The carton gripper's plate has to hang 55 mm below the robot's tool face, to leave room for a valve between them. We need the piece that fills this distance.

Tool face: Ø31.5 recess, 6.2 deep; four M6 threads on Ø50 at 45°; one 6 mm pin hole on Ø50 at 90°. Plate: 8 mm thick, Ø31.7 bore, the same four screw places, and two 6 mm pin holes on Ø50 at 180° and 270°, so that it fits one way only. M6 × 70 screws run from below the plate into the tool face.

A 10.95 kg carton hangs 200 mm to one side, which is 21.5 Nm. The whole gripper should weigh about 1.55 kg, because every gram comes off the carton. One per arm, 4,000 a year.

The load is modest; weight and true faces matter. I turn the spacer from 6061-T6 hollow bar, Ø70 with a 25 mm bore.

Each end has a pilot, Ø31.46 and 5 mm high. The upper one centres in the tool face's recess, with 0.04 mm of play. The lower one has 0.24 mm in the plate's bore, so there the two pins do the centring. The M6 screws pass through Ø6.6 holes and clamp all three parts together, with 7 mm of thread in the tool face.

Three Ø14 pockets, drilled 39 mm deep from the robot's side, take out about 49 g. They stand at 0°, 180° and 270°; at 90° the tool face's pin needs the metal. Their walls are 4 mm to the bore and 4.5 to the outside. Under two of them sit the plate's pins, 7 mm deep, and 9 mm of metal remains between. The pins are pressed in here, so they stay put when the plate comes off.

The model, in CadQuery:

```python
"""Gripper spacer."""

import math
import cadquery as cq

DOWEL_FIT = 0.02
LEAD_IN = 0.5
CLEAR = {3: 3.4, 4: 4.5, 5: 5.5, 6: 6.6, 8: 8.5, 10: 11}
ISO_RECESS = 31.5
ISO_PCD = 50
ISO_PIN = 6
ISO_PLAY = 0.04
SPACER_D, SPACER_H, SPACER_BORE, SPACER_SPIGOT = 70, 55, 25, 5
CARRIER_PINS, SPACER_PIN = (180, 270), 7  # two dowels, so that the plate fits one way only; their depth in the spacer
SPACER_POCKETS, SPACER_POCKET_PCD, SPACER_POCKET = (0, 180, 270), 47, (14, 39)  # drilled from the robot's side, they keep the gripper at 1.55 kg


def polar(r, angle):
    return (r * math.cos(math.radians(angle)), r * math.sin(math.radians(angle)))


def circle_of(count, start=0):
    return [start + k * 360 / count for k in range(count)]


ISO_SCREWS = circle_of(4, 45)

pilot = ISO_RECESS - ISO_PLAY

spacer = (
    cq.Workplane("XY")
    .circle(SPACER_D / 2)
    .extrude(-SPACER_H)
    .edges("%CIRCLE")
    .chamfer(1)
    .faces(">Z")
    .workplane()
    .circle(pilot / 2)
    .extrude(SPACER_SPIGOT)
    .faces("<Z")
    .workplane()
    .circle(pilot / 2)
    .extrude(SPACER_SPIGOT)
    .faces(">Z")
    .workplane()
    .hole(SPACER_BORE)
    .faces("<Z or >Z")
    .edges()
    .chamfer(LEAD_IN)
)

spacer = (
    spacer.copyWorkplane(cq.Workplane("XY"))
    .pushPoints([polar(ISO_PCD / 2, a) for a in ISO_SCREWS])
    .hole(CLEAR[6], SPACER_H)
    .copyWorkplane(cq.Workplane("XY"))
    .pushPoints([polar(SPACER_POCKET_PCD / 2, a) for a in SPACER_POCKETS])
    .hole(*SPACER_POCKET)
    .copyWorkplane(cq.Workplane("XY"))
    .pushPoints([polar(ISO_PCD / 2, 90)])
    .hole(ISO_PIN - DOWEL_FIT, SPACER_PIN)
    .copyWorkplane(cq.Workplane("XY", origin=(0, 0, -SPACER_H)))
    .pushPoints([polar(ISO_PCD / 2, a) for a in CARRIER_PINS])
    .circle((ISO_PIN - DOWEL_FIT) / 2)
    .cutBlind(SPACER_PIN)
)

result = spacer
```
